A glass code disc turns at 4,500 rpm behind a motor's rear bearing, and brake dust must not reach it. This piece carries the encoder board over the disc and, with the board, encloses it. Heights are from the bracket's rear face. The bracket has a bearing bore 32.01 mm across, free for 2.6 below that face, and three M2.5 threads on a 41 circle at 0, 120 and 240 degrees. The board is 47 across and 1.6 thick, its underside at 4.9, with holes for those screws and two more of 2.0 on the same circle at 60 and 180 degrees. The disc is 26 across, from 1.3 to 2.3 high, on a hub 12 across that comes up through the bore. The read head, 10.7 from the axis, may sit 0.4 off its place. A cover leaves 48.8 across. We need 10,000 a year.

The piece places a sensor to tenths of a millimetre and has posts, pegs and a pilot, so I mould it in glass-filled PBT, which shrinks little and keeps its size in damp air.

A pilot 31.86 across drops 2.3 into the bearing bore. Its play moves the base by 0.075 at most, and two pegs of 1.95 in the board's holes add 0.025. The round pilot lets the base turn until the screws stop it in their 2.9 holes: 0.2 on the 41 circle, so 0.1 at the read head. Together that is 0.2 of the 0.4 allowed, and the rest is left for moulding errors.

The cup is 47 across, with 1.5 walls and floor. The floor steps down inside the pilot to give the disc a well 28.9 across, 1.4 clear of its rim. The hub passes through a 13 mm hole, so only a 0.5 gap is open to dust. Three posts, 5.4 across, stand under the board, and the screws run through them into the bracket, so the clamping force goes straight down.

The part in CadQuery (millimetres):

```python
"""Encoder base. With the board as its lid, it closes the disc in."""

import math
import cadquery as cq

ROOT_BLEND = 0.6
LEAD = 0.5
CLEAR = {2.5: 2.9, 3: 3.4, 4: 4.5}  # clearance holes
BOARD_T = 1.6
REAR_BEARING, REAR_BEARING_Z = (15, 32, 9), 85  # 6002, sealed on both sides
WAVE_T = 0.4
WAVE_H = 1.4
WAVE_Z = REAR_BEARING_Z + REAR_BEARING[2]
SUPPORT, SUPPORT_Z = (31.9, 22, 0.5), WAVE_Z + WAVE_H + WAVE_T
CLIP_T = 1.2
CLIP_EDGE = 2.6
CLIP_Z = SUPPORT_Z + SUPPORT[2]
ENCODER_Z = CLIP_Z + CLIP_T + CLIP_EDGE
ENCODER_D = 47
ENCODER_PCD = 41
ENCODER_WALL = 1.5
ENCODER_POST_D = 5.4
ENCODER_PILOT_L, ENCODER_PILOT_PLAY, ENCODER_BOARD_Z = 2.3, 0.15, 105
PEG_D, PEG_PLAY, PEG_POST_D, PEG_ANGLES = 2, 0.05, 3.2, (60, 180)  # pilot and two pegs place the read head within 0.25; it bears 0.4
CODE_HUB_D = 12


def polar(radius, angle):
    return radius * math.cos(math.radians(angle)), radius * math.sin(math.radians(angle))


def circle_of(diameter, count, start=0):
    return [polar(diameter / 2, start + 360 * k / count) for k in range(count)]


def discs(diameter, z, places=((0, 0),)):
    return cq.Workplane("XY", origin=(0, 0, z)).pushPoints(places).circle(diameter / 2)


def room_outline(inset=0):
    """The room inside the wall and around the posts, drawn in by the inset."""
    radius = ENCODER_D / 2 - ENCODER_WALL - inset
    post_r = ENCODER_PCD / 2 + ENCODER_WALL
    pegs = [cq.Location(cq.Vector(*polar(post_r, a), 0), cq.Vector(0, 0, 1), a) for a in PEG_ANGLES]
    return (
        cq.Sketch()
        .circle(radius)
        .parray(post_r, 0, 360, 3)  # posts for the screws
        .slot(2 * ENCODER_WALL, ENCODER_POST_D + 2 * inset, mode="s")
        .reset()
        .push(pegs)  # and for the pegs
        .slot(2 * ENCODER_WALL, PEG_POST_D + 2 * inset, mode="s")
        .reset()
        .vertices()
        .filter(lambda v: math.isclose(math.hypot(v.X, v.Y), radius, abs_tol=1e-3))
        .fillet(0.8 - inset)
        .reset()
    )


PEGS = [polar(ENCODER_PCD / 2, angle) for angle in PEG_ANGLES]
ENCODER_SCREWS = circle_of(ENCODER_PCD, 3)
REAR_BORE_R = REAR_BEARING[1] / 2 + 0.005  # the bearing goes in from behind, once the bracket is on
BASE_H = ENCODER_BOARD_Z - ENCODER_Z

pilot_d = 2 * REAR_BORE_R - ENCODER_PILOT_PLAY

# the room narrows by 1 degree towards its floor
room_inset = (BASE_H - ENCODER_WALL) * math.tan(math.radians(1))
room = (
    cq.Workplane("XY")
    .placeSketch(
        room_outline(room_inset).moved(cq.Location(cq.Vector(0, 0, ENCODER_WALL))),
        room_outline().moved(cq.Location(cq.Vector(0, 0, BASE_H))),
    )
    .loft(ruled=True)
    .faces("<Z")
    .edges()
    .fillet(ROOT_BLEND)
)

pilot_room = (
    discs(pilot_d - 2 * ENCODER_WALL, ENCODER_WALL)
    .extrude(-ENCODER_PILOT_L, taper=1)
    .faces("<Z")
    .edges()
    .fillet(ROOT_BLEND)
)

pegs = (
    discs(PEG_D - PEG_PLAY, BASE_H, PEGS)
    .extrude(BOARD_T + LEAD, taper=0.5)
    .faces(">Z")
    .edges()
    .fillet(LEAD)
)

result = (
    discs(ENCODER_D, 0)
    .extrude(BASE_H, taper=0.5)
    .union(discs(pilot_d, 0).extrude(-ENCODER_PILOT_L, taper=0.5))  # pilot in the bearing's bore
    .cut(room)
    .cut(pilot_room)
    .cut(discs(CODE_HUB_D + 1, 0).extrude(-ENCODER_PILOT_L, taper=1))
    .cut(discs(CLEAR[2.5], BASE_H, ENCODER_SCREWS).extrude(-BASE_H, taper=0.5))
    .union(pegs)
)
```
